A sprung wheel arm on a household robot swings through 24 degrees about this pin, which must stay in place for the robot's life. Measured outward from the inner end of the frame's fixed barrel, that barrel has a 4.2 mm bore from 0 to 17.5 mm, with a 7.2 mm wide recess in front of it; the arm's blind bore is 3.98 mm wide, starts at 17.8 mm and ends at 36.6 mm. The overhung wheel and spring bend the pin by up to 450 N mm at the fixed barrel's outer end, in dust and hair, and 200,000 pins are needed a year at the lowest cost.

The tight bore is in the arm, so the pin turns with the arm and slides in the frame's barrel, with 0.2 mm of play. A 4 mm shank presses into the arm with 0.02 mm of interference.

Bending is mild: 450 N mm on a 4 mm round gives 32 × 450 / (π × 4³) = 72 MPa. Soft C10C steel carries that, and it can be headed cold from wire. At 200,000 a year this wastes far less metal than turning the head from bar.

The shank is 36 mm long, which fills nearly all of the arm's bore without touching its end. A head 6.8 mm wide and 1.4 mm thick fits the recess and keeps the frame from sliding off. The 0.4 mm chamfer at the tip leads the pin through both bores.

The part in CadQuery (millimetres):

```python
"""Pivot pin."""

import cadquery as cq

PIVOT_PIN_L = 36
PIVOT_PIN_PROFILE = [(0, -1.4), (3.1, -1.4), (3.4, -1.1), (3.4, 0), (2, 0), (2, PIVOT_PIN_L - 0.4), (1.6, PIVOT_PIN_L), (0, PIVOT_PIN_L)]

pin = cq.Workplane("XZ").polyline(PIVOT_PIN_PROFILE).close().revolve(360, (0, 0), (0, 1))

result = pin
```
